At the back of a driverless vehicle, one part carries everything that staff connect or switch. It is wired on the bench and fixed before the shell is lowered over it. Positions are seen from behind: right of the centre line / above the floor.

- Chassis wall in front, shell's inner face 74 mm behind that wall.
- Isolator at 78/185 and charging socket at 0/185: 44 mm bodies, 38 deep with studs, screw holes 60 apart, level.
- Key switch at −100/125 and rescue socket at 100/115: 22.5 mm holes, 36 deep.
- Charging contact block at 0/125: M5 screws on 132 × 30. Terminals and nuts pass through within 116 × 36.
- A plug on the wall, from −104 to −56 and 175 to 201 up, must stay in reach.
- With the shell on, hands and tools come in through its hatch opening, from −118 to 118 and 97 to 209 up.
- As the shell comes down, its lugs pass 140 from the centre line; its top ends 234 up.
- Pushes and pulls of 100 N. 120 a year.

The units reach up to 38 mm behind the panel's face, and their cables have to bend there too. I stand the panel 55 mm off the chassis wall on four standoffs, which leaves 21 mm behind the deepest studs and 15 mm to the shell.

It is a flat S235 plate, 4 mm thick, laser-cut and zinced. The flanged units screw into M4 threads in the plate itself, so they can be changed from outside.

The width of 268 mm clears the descending lugs by 6 mm a side, and the top at 222 stays 12 under the shell's. I cut away the upper left corner, left of −41 and above 162, so a hand reaches the plug. The fourth standoff moves inwards to −32 for that.

The weakest section is at the edge of that cut, where the contact window leaves 38 mm of height. With 100 N there, on a span of 252 mm between standoffs, it takes 5.6 N m, or about 56 MPa.

CAD program (FreeCAD, mm):

```python
"""Service panel. It is wired on the bench and bolted to the chassis before the shell drops over it, so no power lead ever hangs on a cover.
It is drawn lying flat: x runs right from the centre line as seen from behind, y is the height above the floor, and z = 0 is the face toward the shell."""

import FreeCAD as App
import Part
from FreeCAD import Vector

HEIGHT = 300
PANEL_HOLE = 22.5  # IEC 60947-5-1 panel hole
SERVICE_W, SERVICE_ZS, SERVICE_STEP = 268, (88, 222), (-41, 162)  # the service panel stands on the rear wall, behind the hatch; x as seen from behind
SERVICE_POSTS = [(-126, 138), (126, 138), (126, 214), (-32, 214)]
SERVICE_ROW_Z = 185
ISOLATOR_X = 78
RELEASE_AT = (-100, 125)
RESCUE_AT = (100, 115)
FLANGE_UNIT_D = 44
FLANGE_UNIT_SCREWS = 60
CHARGE_Z = 125
CHARGE_SCREWS = (132, 30)
CHARGE_WINDOW = (116, 36)
SHEET_T = 4
CLEAR = {3: 3.4, 4: 4.5, 5: 5.5, 6: 6.6, 8: 9, 10: 11, 12: 13.5}


def span(u0, u1, v0, v1, r):
    box = Part.makeBox(u1 - u0, v1 - v0, SHEET_T, Vector(u0, v0, -SHEET_T))
    corners = [e for e in box.Edges if e.BoundBox.ZLength > SHEET_T / 2]
    return box.makeFillet(r, corners)


SIDES = (1, -1)
ISOLATOR = (ISOLATOR_X, SERVICE_ROW_Z)
CHARGE_SOCKET = (0, SERVICE_ROW_Z)
FLANGE_FIXINGS = [(x + s * FLANGE_UNIT_SCREWS / 2, y) for x, y in (ISOLATOR, CHARGE_SOCKET) for s in SIDES]
CHARGE_FIXINGS = [(i * CHARGE_SCREWS[0] / 2, CHARGE_Z + j * CHARGE_SCREWS[1] / 2) for i in SIDES for j in SIDES]

panel = span(-SERVICE_W / 2, SERVICE_W / 2, *SERVICE_ZS, 6)
cuts = [
    span(-SERVICE_W, SERVICE_STEP[0], SERVICE_STEP[1], HEIGHT, 6),
    span(-CHARGE_WINDOW[0] / 2, CHARGE_WINDOW[0] / 2, CHARGE_Z - CHARGE_WINDOW[1] / 2, CHARGE_Z + CHARGE_WINDOW[1] / 2, 4),
]
for places, d in (
    (CHARGE_FIXINGS, CLEAR[5]),
    (SERVICE_POSTS, CLEAR[6]),
    ([ISOLATOR, CHARGE_SOCKET], FLANGE_UNIT_D + 1),
    (FLANGE_FIXINGS, 4),
    ([RELEASE_AT, RESCUE_AT], PANEL_HOLE),
):
    for x, y in places:
        cuts.append(Part.makeCylinder(d / 2, SHEET_T, Vector(x, y, -SHEET_T)))
for c in cuts:
    panel = panel.cut(c)

result = panel
Part.show(result)
```
